A machine stand has 80 mm square legs in pairs, with 1100 mm between their facing sides. This rail ties a pair together. Each stand uses three: two at the front, one above the other, and one low at the rear. That makes 450 a year, all to one drawing.

When the machine's cross drive starts or brakes its carriage with full force, the stand racks sideways and bends each end of a rail with up to 200 N m in the vertical plane.

The rear rail also carries most of the weight of a 40 kg control box. The box sits on the top face and is held by two M5 screws on that face's centre line, 220 mm either side of the rail's middle. There is no access from below or inside once the stand is joined. The stand is painted and stands in wood dust.

I choose square tube, 80 x 80 x 2.5 mm in S235, sawn square to 1100 mm and welded between the legs. It matches the legs' width, so the faces line up. Its section modulus is about 18,800 mm³, and 200 N m gives 11 MPa; the wall is set by weldability more than by strength.

Two 7 mm holes in the top wall, 220 mm either side of the middle, take M5 rivet nuts, which are set from outside. A thread cut in 2.5 mm would have only three turns.

The front rails don't need the nuts, but they keep the holes. Welding closes both ends of the tube, and the holes let hot air out. One drawing therefore covers all three places.

The model, in build123d:

```python
"""End rail."""

from typing import NamedTuple
from build123d import *

UP = Vector(0, 0, 1)
DOWN = -UP
SIDES = (-1, 1)
CUT = Mode.SUBTRACT
RIVET_NUT = {5: 7}  # hole
FRAME_W = 1260
TUBE = 80
LIGHT_WALL = 2.5
SPAN_X = FRAME_W - 2 * TUBE
BOX_BOLT_X = 220


class Holes(NamedTuple):
    """Like holes: mouths, drilling direction, drill, depth of the full diameter, thread and counterbore."""
    at: list
    way: Vector
    d: float
    depth: float
    blind: bool = False
    tap: int = 0
    tap_depth: float = 0
    head: float = 0
    sunk: float = 0
    reamed: bool = False

    def mirrored(self, plane):
        flip = lambda v: Vector(v) - plane.z_dir * 2 * Vector(v).dot(plane.z_dir)
        return self._replace(at=[flip(p) for p in self.at], way=flip(self.way))


def riveted(m, at, way, through):
    return Holes(at, way, RIVET_NUT[m], through)


END_RAIL_HOLES = riveted(5, [(s * BOX_BOLT_X, 0, TUBE / 2) for s in SIDES], DOWN, LIGHT_WALL)  # they vent the front rails, and take the control box on the rear one
HANGING = (Align.CENTER, Align.CENTER, Align.MAX)


def drill(*groups):
    for g in groups:
        mouths = lambda down=0: Locations(*[Plane(Vector(p) + g.way * down, z_dir=-g.way) for p in g.at])
        with mouths():
            Cylinder((g.tap or g.d) / 2, g.tap_depth or g.depth, align=HANGING, mode=CUT)
            if g.sunk:
                Cylinder(g.head / 2, g.sunk, align=HANGING, mode=CUT)
            if g.blind:
                Cylinder(g.d / 2, g.depth, align=HANGING, mode=CUT)
        if g.blind:
            with mouths(g.depth):
                Cone(0, g.d / 2, 0.3 * g.d, align=HANGING, mode=CUT)


def box_tube(w, h, wall, length, plane=Plane.YZ):
    """Cold-formed hollow section, centred on the plane."""
    with BuildSketch(plane, mode=Mode.PRIVATE) as section:
        RectangleRounded(w, h, 2 * wall)
        RectangleRounded(w - 2 * wall, h - 2 * wall, wall, mode=CUT)
    extrude(section.sketch, length / 2, both=True)


def sawn_tube(w, h, wall, length, *holes):
    with BuildPart() as tube:
        box_tube(w, h, wall, length)
        drill(*holes)
    return tube.part


result = sawn_tube(TUBE, TUBE, LIGHT_WALL, SPAN_X, END_RAIL_HOLES)
```
